This is the lower length of an upright that supports a bag filler. Heights count from the floor.

- It stands on an anchor plate whose top is at 15 mm.
- A further upright, 120 mm square outside, continues it from 1,320 mm with all faces flush.
- A cross tie 120 mm square meets its left side, centred at 325 mm.
- A cable clip with one M5 screw sits on the front face at 1,240 mm, 20 mm left of the centre line.
- The filler puts 150 kg on it. Levers on the tie push it to the rear with up to 430 N at a height of 720 mm.
- It stands in a dusty hall.
- 20 are made a year.

The upright above sets the outside at 120 mm square, so the open choices are the wall and the way of joining. I take hollow section 120 × 120 × 5 in S235.

The levers bend it at the floor with 430 N × 0.72 m = 310 N m. With a modulus of about 80,900 mm³ this is 4 MPa, and the filler's 1,470 N adds less than 1 MPa. Strength is not the limit. The 5 mm wall gives firm edges for the welds to the anchor plate, the tie and the upper length.

The tube is sawn square to 1,305 mm, from the top of the plate to the joint. One hole for the clip's M5 screw is drilled and tapped in a jig, 1,225 mm above the sawn foot. The post is welded in and painted.

The part in CadQuery (millimetres):

```python
"""Right filler post. Its origin lies in the middle of its foot, on the anchor plate, 15 mm above the floor."""

import cadquery as cq

FILLER_TUBE = (120, 120, 5)
FILLER = FILLER_TUBE[0]
ANCHOR_PLATE = (200, 15)
POST_SEAM_Z = 1320
CLIP_Z = (640, 1150, 1240)
CLIP_REACH = 20


def tube(width, height, wall, length):
    """Cold-formed hollow section, EN 10219."""
    bore = (
        cq.Workplane("XY")
        .rect(width - 2 * wall, height - 2 * wall)
        .extrude(length)
        .edges("|Z")
        .fillet(wall)
    )
    return (
        cq.Workplane("XY")
        .rect(width, height)
        .extrude(length)
        .edges("|Z")
        .fillet(2 * wall)
        .cut(bore)
    )


POST_FRONT = cq.Plane(origin=(0, -FILLER / 2, -ANCHOR_PLATE[1]), xDir=(1, 0, 0), normal=(0, -1, 0))


def make_right_filler_post():
    post = tube(*FILLER_TUBE, POST_SEAM_Z - ANCHOR_PLATE[1])
    clip_hole = (
        cq.Workplane(POST_FRONT)
        .center(-CLIP_REACH, CLIP_Z[2])
        .circle(5 / 2)
        .extrude(-10)
    )
    return post.cut(clip_hole)


result = make_right_filler_post()
```
